Beside the centre channel of a storage server, cool air runs back past the first row of drives. A wall on each side of the channel must separate that air from the drives and hold the inner end of the cross wall behind them.

Datum: chassis centre plane x = 0; y = 0 is 77 mm behind the chassis front; z from the underside. Sizes in mm, right-hand side.

- The nearest drive carrier's side is at x = 43.4. The channel wall's outer face is at x = 28.3, and the air runs between.
- The cross wall's tabs, 1.2 thick and 10 high, arrive at y = 32.5, z = 47 and 138. They end at x = 41.1 before their ends are spread.
- A flange overhead has its underside at z = 169, with 3.1 mm holes at x = 35, y = ±47.
- A baffle begins at y = 38. Behind it the air must turn outward.
- A circuit board's top is at z = 6.4.
- 4,000 a year, half for each side.

The wall is 1 mm galvanised steel, laser-cut, with a single bend at the top. Its upright face lies at x = 41.5 to 42.5. That leaves the carriers about 0.9 mm and the air a passage 13.2 mm wide.

The upright part is 76 mm long and ends at y = 38, where the baffle takes over, so fresh air can turn outward behind it. The rivet holes lie further out, at y = ±47, so only the top flange runs on, to ±53. The lower edge at z = 9 clears the board by 2.6 mm.

Slots of 1.4 x 10.2 mm take the cross wall's tabs, which are then staked. I cut them at both ends although one end is used. The part is then symmetrical, and turned half round it fits the other side, which saves a second part number for two small leaks.

CAD program (FreeCAD, mm):

```python
"""Inlet wall."""

import math

import FreeCAD as App
import Part
from FreeCAD import Vector

HEIGHT = 170
T = 1
TUB_T = 1.2
TUB_X = 216
RIVET_HOLE = 3.1
TAB = 10
TAB_PLAY = 0.2
BAY_L = 106.4
FRONT_BANK = 128.75
LATCH_STRIP_T = 1.5
FRONT_ROW_FACE = T + LATCH_STRIP_T + BAY_L
CAGE_Z, WALL_TABS = 9, (47, 138)
INLET_X = 2 * FRONT_BANK - TUB_X + T
STRIP_X = 121
STRIP_RIVET = 86
GAP_Y = 124
NOSE_Y = 30

top, rivet, slot = HEIGHT - T, (GAP_Y - NOSE_Y) / 2, FRONT_ROW_FACE + TUB_T / 2 - (GAP_Y + NOSE_Y) / 2

# folded sheet: upright wall with a flange along its top
bend = Vector(INLET_X - 2 * T, -38, top - 2 * T)
diagonal = Vector(math.sqrt(0.5), 0, math.sqrt(0.5))
p1 = Vector(INLET_X, -38, CAGE_Z)
p2 = Vector(INLET_X, -38, top - 2 * T)
p3 = Vector(INLET_X - 2 * T, -38, top)
p4 = Vector(30, -38, top)
p5 = Vector(30, -38, top - T)
p6 = Vector(INLET_X - 2 * T, -38, top - T)
p7 = Vector(INLET_X - T, -38, top - 2 * T)
p8 = Vector(INLET_X - T, -38, CAGE_Z)
profile = Part.Wire([
    Part.LineSegment(p1, p2).toShape(),
    Part.Arc(p2, bend + diagonal * (2 * T), p3).toShape(),
    Part.LineSegment(p3, p4).toShape(),
    Part.LineSegment(p4, p5).toShape(),
    Part.LineSegment(p5, p6).toShape(),
    Part.Arc(p6, bend + diagonal * T, p7).toShape(),
    Part.LineSegment(p7, p8).toShape(),
    Part.LineSegment(p8, p1).toShape(),
])
wall = Part.Face(profile).extrude(Vector(0, 2 * 38, 0))

# the flange runs out past the wall to take the rivets
flange = Part.makeBox(
    INLET_X - 2 * T - 30, 2 * (rivet + 6), T, Vector(30, -(rivet + 6), top - T)
)
rivet_holes = [
    Part.makeCylinder(RIVET_HOLE / 2, HEIGHT, Vector(STRIP_X - STRIP_RIVET, y, 0))
    for y in (-rivet, rivet)
]

# slots for the tabs
slot_w, slot_h = TUB_T + TAB_PLAY, TAB + TAB_PLAY
tab_slots = [
    Part.makeBox(INLET_X, slot_w, slot_h, Vector(0, y - slot_w / 2, z - slot_h / 2))
    for y in (-slot, slot)
    for z in WALL_TABS
]

result = wall.fuse(flange).removeSplitter().cut(rivet_holes + tab_slots)
Part.show(result)
```
